Where a drone's leg meets its landing skid, a fitting joins the two tubes and is the first thing to touch the ground. Datum: the crossing of the two tubes' axes, which are square to each other.

- Skid: 19.05 mm tube with a 1.2 mm wall, running straight through. The fitting is slid on from the skid's end, until its middle is 187 mm along it. There the skid has a 2.4 mm pilot hole for a 2.9 mm tapping screw, square to the leg and on the side to which the leg leans.
- Leg: 19.05 mm tube with a 1.2 mm wall, ending 12.5 mm above the skid's axis.
- The leg leans 21 degrees from the vertical, across the skid. A hard landing pushes up with 255 N: 238 N along the leg and 91 N across it.
- Leg and fitting must part with a hex key; the fitting must not turn or slide on the skid.
- Stones, mud, pesticide. 2,000 a year.

Two jobs need two fits. The skid's bore is 19.35 mm, loose enough to slide along the tube by hand, and one screw then pins it. The leg's bore is 19.1 mm and is clamped: it is slit on both sides, with a screw through a pair of ears at each slit.

The leg doesn't hang on that clamp when it lands. Its end stands on a ledge over the skid, and 238 N on the tube's 67 mm² of end face is about 3.5 MPa.

Glass-filled nylon stands the knocks and is moulded in one piece. The mould parts along the slits, and a slide in each of the three mouths forms the bores. The body is 25 mm across round the skid and 42 mm long, with walls of about 2.8 mm. It stands 3 mm prouder than the tube, so this cheap piece wears on the ground and the skid doesn't.

The part in OpenSCAD (millimetres):

```openscad
// Skid tee. The skid runs along X, the leg up Z.

$fn = 96;
eps = 0.01;

PILOT_35 = 3.0;
CLEAR_35 = 3.8;
GEAR_TUBE = 19.05;
CLAMP_D = 25;
LEG_FOOT = 12.5;
EAR_D = 8.4;
EAR_OFFSET = 14.5;
EAR_LENGTH = 8;
SLIT = 1.4;
PIN_SCREW_SEAT = CLAMP_D / 2 - 0.8;
TEE_LENGTH = 42;
TEE_HIGH = 44;
TEE_EAR = 37;
TEE_BORE = GEAR_TUBE + 0.3;
SIDES = [1, -1];

// A round boss or hole that starts at diameter d and narrows along its way.
module peg(d, length, draft = 0) {
    cylinder(h = length, r1 = d / 2, r2 = d / 2 - length * tan(draft));
}

// A shape drawn along Z, laid along X.
module along_x() {
    rotate([90, 0, 90]) children();
}

// For the screw that pins the tee to the skid, with a flat for its head.
module pin_hole() {
    rotate([90, 0, 0]) {
        peg(3.2, CLAMP_D);
        translate([0, 0, PIN_SCREW_SEAT]) peg(6.4, 2);
    }
}

// A pair of lugs for one clamp screw.
module ear() {
    hull()
        for (s = SIDES)
            rotate([-90 * s, 0, 0]) peg(EAR_D, EAR_LENGTH, 1);
}

// Clear on the side of the head, a pilot hole on the other.
module ear_holes() {
    rotate([-90, 0, 0]) {
        peg(CLEAR_35, EAR_LENGTH + 1);
        cylinder(d = PILOT_35, h = 2 * (EAR_LENGTH + 1), center = true);
    }
}

module tee_room() {
    top = TEE_HIGH + eps;
    lean = (top - 20) * tan(0.5);

    translate([0, 0, LEG_FOOT]) peg(GEAR_TUBE + 0.05, top - LEG_FOOT);
    translate([0, 0, LEG_FOOT + eps])
        mirror([0, 0, 1]) peg(16.6, LEG_FOOT - 3 + eps, 1);
    along_x()
        linear_extrude(height = 50, center = true)
            polygon([
                [-SLIT / 2, 20],
                [SLIT / 2, 20],
                [SLIT / 2 + lean, top],
                [-SLIT / 2 - lean, top]
            ]);
}

module at_ears() {
    for (s = SIDES)
        translate([s * EAR_OFFSET, 0, TEE_EAR]) children();
}

difference() {
    union() {
        along_x() cylinder(d = CLAMP_D, h = TEE_LENGTH, center = true);
        peg(CLAMP_D - 0.6, TEE_HIGH);
        at_ears() ear();
    }
    tee_room();
    along_x() cylinder(d = TEE_BORE, h = TEE_LENGTH + 2 * eps, center = true);
    at_ears() ear_holes();
    pin_hole();
}
```
